- Mounting flange and front bearing seat of a 5 kW servo motor.
- Datum: the mounting face, Z = 0, with Z running back into the motor.
- Machine side: a 114.3 mm bore with an O-ring at its mouth, and four M12 screws on a 200 mm circle at 45°.
- Shaft: a ball bearing of 35 × 72 × 17 mm from Z 7 to 24, and a seal of 35 × 52 × 7 mm from Z −5 to 2, against gear grease.
- Stator housing: front face at Z 22, bore 147 mm. Four M6 tie screws come from behind on a 168 mm circle, 26° from the flange's axes.
- The pinion puts up to 3.5 kN on the bearing.
- Need: 900 a year.

Three diameters must share one axis here: spigot, bearing and housing. So the part is turned from 6061-T6 bar, then drilled and squared to 180 mm.

The spigot is 114.27 mm and 5 mm long, a close fit in the machine. The flange is 22 mm thick. Its corners are turned to 224 mm, which still leaves metal outside the M12 heads.

Seal and bearing go in from opposite sides, with a 49 mm step between them that stops both. The 3.5 kN bears on 72 × 17 mm, under 3 MPa, so aluminium carries it without a steel liner.

Behind the flange a lip of 146.95 mm, 4 mm high, centres the housing. The M6 threads run right through the flange, so the tie screws can take 12 mm, twice their diameter, without bottoming.

CAD program (CadQuery, mm):

```python
"""Motor front shield."""

import cadquery as cq

SLIP = 0.05
SPIGOT_PLAY = 0.03
CLEARANCE = {12: 13.5}  # ISO 273

MAIN_SPIGOT = 114.3
STATOR_STEP = 3

square, corner = 180, 224
spigot_d, spigot_h = MAIN_SPIGOT - SPIGOT_PLAY, 5
bolt, bolt_circle = 12, 200
bore = 150
tie, tie_circle = 6, 168
front, lip = 22, 4
seal_d, seal_h = 52, 7
bearing_d, bearing_at = 72, 7
edge = 0.5

start = -spigot_h
end = front + lip
spigot_r = spigot_d / 2
corner_r = corner / 2
register_r = (bore - STATOR_STEP - SLIP) / 2
seal_r = seal_d / 2
shoulder_r = (seal_d - 3) / 2
bearing_r = bearing_d / 2
seal_end = start + seal_h

# The (radius, z) outline of stepped diameters, each outer corner chamfered
profile = [
    # outside
    (spigot_r - edge, start),
    (spigot_r, start + edge),
    (spigot_r, 0),
    (corner_r - edge, 0),
    (corner_r, edge),
    (corner_r, front - edge),
    (corner_r - edge, front),
    (register_r, front),
    (register_r, end - edge),
    (register_r - edge, end),
    # inside
    (bearing_r + edge, end),
    (bearing_r, end - edge),
    (bearing_r, bearing_at),
    (shoulder_r + edge, bearing_at),
    (shoulder_r, bearing_at - edge),
    (shoulder_r, seal_end + edge),
    (shoulder_r + edge, seal_end),
    (seal_r, seal_end),
    (seal_r, start + edge),
    (seal_r + edge, start),
]

part = (
    cq.Workplane("XZ")
    .polyline(profile)
    .close()
    .revolve(360, (0, 0, 0), (0, 1, 0))
    .intersect(cq.Workplane("XY").box(square, square, 100))
)

flange_face = cq.Workplane("XY", origin=(0, 0, front))

part = (
    part.copyWorkplane(flange_face)
    .polarArray(bolt_circle / 2, 45, 360, 4)
    .hole(CLEARANCE[bolt])
)

# Four screws, 26 degrees from the flange's axes: to one side for the stator housing
part = (
    part.copyWorkplane(flange_face)
    .polarArray(tie_circle / 2, 26, 360, 4)
    .hole(tie)
)

result = part
```
